- Cover on a ground robot's left mast (left as one faces the robot's nose), holding two cameras and an emergency stop button. 120 a year.
- Datum: centre of the front face of a steel back plate, 100 mm wide and 260 mm high. The cover closes against this plate.
- Four M4 standoffs end 30.5 mm in front of the plate, 28 mm to each side, at the centre's height and 70 mm below it.
- One camera looks forward and one rearward, both 103 mm above the centre and 15.5 mm in front of the plate. Each has an M12 lens barrel and a 17 mm lock ring.
- The stop button faces the rear, 50 mm above the centre and 15.5 mm in front of the plate. It has an M16 thread and a 22 mm flange, and is struck by hand.
- Cameras and button are sealed in themselves. The cover keeps off branches and mud.

Since the cameras and the button seal themselves, the cover needs no gasket or closed corners. It is a shallow tray in DC01 steel, 1.2 mm thick, laser-cut with all its holes and folded on four sides, with small reliefs at the corners.

The outer size of 100 x 260 mm matches the back plate. The sides are 31.7 mm deep, so their edges meet the plate just as the face lands on the four standoffs. Screws through 4.5 mm holes clamp it there without bending the face.

That depth also puts the lenses and the button at mid-depth of the sides. The button's 22 mm flange has about 5 mm of sheet on either side of it, and the fold along the face stiffens the sheet against a blow. The side's other edge is free. A push of 100 N, 14 mm from the fold, bends a strip about 50 mm wide to 117 MPa, below the 140 MPa at which DC01 may begin to yield. But 120 N already reaches that limit, and a blow of the hand can well be 250 N, or 292 MPa by the same sum: as drawn, the side can dent when the button is struck. The cover must be folded from 2 mm sheet, in which 250 N gives 105 MPa; a much harder blow can still dent the side. The sides then become 32.5 mm deep, with their holes still 15.5 mm from the plate.

The lens holes are 12.3 mm, one in each long side. The button's 16.3 mm hole is in the rear side only, which makes this cover left-handed.

The model, in build123d:

```python
"""Camera box left.

Origin: middle of its outer face, 31.7 mm in front of the back plate; +X points to the robot's rear, +Y up, +Z to the plate.
"""

import math
from build123d import *

HULL_W = 820
PLATE_T = 6
PANEL_HOLE = 16.3
LENS_HOLE = 12.3
THIN_T = 1.2
MAST_X = HULL_W / 2 + PLATE_T
MAST_D = 50
BOX_W, BOX_H, BOX_Z, BOX_BACK_T, BOX_STANDOFF = 100, 260, 765, 1.5, 32
BOX_X = MAST_X + MAST_D
BOX_SCREWS = [(y, z) for y in (-28, 28) for z in (695, 765)]
LENS_X, LENS_Z, STOP_Z = BOX_X + 17, 868, 815  # stop button on the rear face, well above the tyres
ALONG = {"X": (0, 90, 0), "Y": (90, 0, 0), "Z": (0, 0, 0)}


def holes(points, d, axis="Z", length=60):
    """Holes, each reaching half its length to both sides of its point."""
    with Locations(*points):
        Cylinder(d / 2, length, rotation=ALONG[axis], mode=Mode.SUBTRACT)


def sheet(plane, outline, t):
    with BuildSketch(plane) as blank:
        Polygon(*outline, align=None)
    extrude(blank.sketch, t, dir=plane.z_dir)


def setback(t, angle=90, r=None):
    """From the outside corner of a fold to the start of its radius; the inside radius is one thickness unless given."""
    return (t + (r or t)) * math.tan(math.radians(abs(angle)) / 2)


def fold(edge, y0, y1, angle, t, r=None):
    """Bends the sheet at the plane 'edge' (x onward, z through the sheet) and gives the plane in which it runs on."""
    centre = edge.origin + edge.z_dir * ((r or t) + t if angle > 0 else -(r or t))
    axis = Axis(centre, edge.y_dir * (-1 if angle > 0 else 1))
    section = Face(Wire.make_polygon([edge.from_local_coords((0, y, z)) for y, z in ((y0, 0), (y1, 0), (y1, t), (y0, t))]))
    revolve(section, axis, abs(angle))
    return Plane(centre + (edge.origin - centre).rotate(axis, abs(angle)), x_dir=edge.x_dir.rotate(axis, abs(angle)), z_dir=edge.z_dir.rotate(axis, abs(angle)))


def edge_at(x, y, way, z=0):
    return Plane((x, y, z), x_dir=(*way, 0), z_dir=(0, 0, 1))


def pan(width, length, height, t, sides=((1, 0), (-1, 0), (0, 1), (0, -1))):
    """A tray with its underside on z = 0, folded up at the sides named, to these outside sizes; its corners are relieved."""
    back, relief = setback(t), t
    x1, x0, y1, y0 = (s * (size / 2 - back * (way in sides)) for s, size, way in ((1, width, (1, 0)), (-1, width, (-1, 0)), (1, length, (0, 1)), (-1, length, (0, -1))))
    sheet(Plane.XY, [(x0, y0), (x1, y0), (x1, y1), (x0, y1)], t)
    for x, y in ((x, y) for x in (x0, x1) for y in (y0, y1) if (math.copysign(1, x), 0) in sides and (0, math.copysign(1, y)) in sides):
        with Locations((x, y)):
            Box(2 * relief, 2 * relief, 2 * t, mode=Mode.SUBTRACT)
    for a, b in sides:
        edge = edge_at({1: x1, -1: x0, 0: 0}[a], {1: y1, -1: y0, 0: 0}[b], (a, b))
        half = (length if a else width) / 2
        left, right = (-b, a) in sides, (b, -a) in sides
        plane = fold(edge, -half + (back + relief) * right, half - (back + relief) * left, 90, t)
        lo, hi = -half + (t + 0.2) * right, half - (t + 0.2) * left
        foot = [(relief, lo), (0, -half + back + relief)] if right else [(0, lo)]
        head = [(0, half - back - relief), (relief, hi)] if left else [(0, hi)]
        sheet(plane, [*foot, *head, (height - back, hi), (height - back, lo)], t)


BOX_FACE_X = BOX_X + BOX_STANDOFF + THIN_T
left = True

with BuildPart() as part:
    pan(BOX_W, BOX_H, BOX_FACE_X - BOX_X - BOX_BACK_T, THIN_T)
    holes([(y, z - BOX_Z) for y, z in BOX_SCREWS], 4.5)
    holes([(s * BOX_W / 2, LENS_Z - BOX_Z, BOX_FACE_X - LENS_X) for s in (-1, 1)], LENS_HOLE, "X", 10)
    holes([(-BOX_W / 2, STOP_Z - BOX_Z, BOX_FACE_X - LENS_X)], PANEL_HOLE, "X", 10)
    if left:
        mirror(about=Plane.YZ, mode=Mode.REPLACE)

result = part.part
```
